- Carries the slipping clutch of a model car's gearbox and passes its torque to an idler gear.
- Datum: the car's centre plane, z to the right along the shaft.
- Two ball bearings, 4 × 7 × 2.5 mm, at z = ±5.8 to ±8.3. Their inner rings locate the shaft endways.
- Idler: 20 teeth, module 0.5, axis 9.25 mm away, face from z = 0.6 to 5.4.
- Clutch: starts at z = 12.66 with a steel plate. This plate and a second one must turn with the shaft, and the second must slide on it.
- The clutch spring's washer ends at z = 23.1. An M2.5 lock nut, 2.75 mm high, sets the spring to 20 N.
- A cover begins at z = 27.3.
- Torque: 82 Nmm when the clutch slips.
- Greased, not sealed; 20,000 a year.

A 9.25 mm axis distance with a 20-tooth idler leaves 17 teeth here. Their root diameter is only 7.25 mm, so I cut them on the shaft itself; a separate gear on a 4 mm shaft would have a wall of about 1.6 mm.

The shaft is turned from 42CrMo4 bar, milled, hobbed, hardened to 45 HRC and ground to 3.98 mm for the bearings. The 5 mm shoulders beside the teeth are smaller than the root, so the hob runs out freely. They stop 0.15 mm short of each bearing.

Two flats, 3 mm apart, begin at z = 12.66. They turn both clutch plates, and the step where they start is the seat of the first one.

The M2.5 thread is narrower than the flats, so the plates slide on over it. Its relief is 1.87 mm thick, where the spring's 20 N gives 7 MPa. The tip stops at z = 26.4, 0.9 mm inside the cover.

CAD program (FreeCAD, mm):

```python
"""Top shaft."""

import math
import FreeCAD as App
import Part
from FreeCAD import Vector

MODULE = 0.5
BACKLASH = 0.1
TOP_TEETH = 17
GEAR_FACE = (0.6, 5.4)
CASE_ROOM = 5.8
CASE_BOSS = 9.6
MOTOR_T = 2.66
END_PLAY = 0.15
CASE_FACE, GEAR_END = CASE_BOSS + MOTOR_T, CASE_ROOM - END_PLAY
SLIPPER = CASE_FACE + 0.4
DISC_T = 1.52
PAD_T = 0.5
SPUR_WEB = 1.5
SLIPPER_SPRING = 4.4
SPRING_SEAT = SLIPPER + 2 * (DISC_T + PAD_T) + SPUR_WEB
SLIPPER_NUT = SPRING_SEAT + SLIPPER_SPRING + 0.5
JOURNAL = 3.98
FLATS = 3
RUN_OUT = 1.1
PITCH = {2: 0.4, 2.5: 0.45, 3: 0.5, 7: 0.5, 9: 0.5}


def flank(teeth, module, radius, backlash):
    """Half the angle of an involute tooth of 20 degrees at a radius."""
    involute = lambda angle: math.tan(angle) - angle
    base = teeth * module / 2 * math.cos(math.radians(20))
    return (math.pi / 2 - backlash / module) / teeth + involute(math.radians(20)) - involute(math.acos(min(base / radius, 1)))


def spur_teeth(teeth, backlash=BACKLASH / 2):
    pitch = teeth * MODULE / 2
    root, tip = pitch - 1.25 * MODULE, pitch + MODULE
    foot = max(root, pitch * math.cos(math.radians(20)))

    def at(k, r, side):
        angle = 2 * math.pi * k / teeth + side * flank(teeth, MODULE, r, backlash)
        return Vector(r * math.cos(angle), r * math.sin(angle), GEAR_FACE[0])

    edges = []
    for k in range(teeth):
        if foot > root:
            edges.append(Part.LineSegment(at(k, root, -1), at(k, foot, -1)).toShape())
        edges += [
            Part.Arc(at(k, foot, -1), at(k, pitch, -1), at(k, tip, -1)).toShape(),
            Part.LineSegment(at(k, tip, -1), at(k, tip, 1)).toShape(),
            Part.Arc(at(k, tip, 1), at(k, pitch, 1), at(k, foot, 1)).toShape(),
        ]
        if foot > root:
            edges.append(Part.LineSegment(at(k, foot, 1), at(k, root, 1)).toShape())
        edges.append(Part.LineSegment(at(k, root, 1), at(k + 1, root, -1)).toShape())
    return Part.Face(Part.Wire(edges))


def tip_thread(d, start, end, rolled=True):
    """The profile of a threaded tip, with its run-out or relief and its chamfer."""
    root = d / 2 - (0.325 if rolled else 0.7) * PITCH[d]
    return [(root, start), (root, start + RUN_OUT), (d / 2, start + RUN_OUT), (d / 2, end - 0.25), (d / 2 - 0.25, end), (0, end)]


TOP_SHAFT = [(0, -8.3), (JOURNAL / 2 - 0.2, -8.3), (JOURNAL / 2, -8.1), (JOURNAL / 2, -GEAR_END), (2.5, -GEAR_END),
             (2.5, GEAR_END), (JOURNAL / 2, GEAR_END),
             (JOURNAL / 2, SLIPPER_NUT - 1.8), *tip_thread(2.5, SLIPPER_NUT - 1.8, SLIPPER_NUT + 3.3, rolled=False)]

profile = Part.makePolygon([Vector(r, 0, z) for r, z in TOP_SHAFT + TOP_SHAFT[:1]])
shaft = Part.Face(profile).revolve(Vector(0, 0, 0), Vector(0, 0, 1), 360)
gear = spur_teeth(TOP_TEETH).extrude(Vector(0, 0, GEAR_FACE[1] - GEAR_FACE[0]))
flats = [
    Part.makeBox(3 - FLATS / 2, 6, SLIPPER_NUT - SLIPPER, Vector(x, -3, SLIPPER))
    for x in (FLATS / 2, -3)
]

result = shaft.fuse(gear).cut(flats).removeSplitter()
Part.show(result)
```
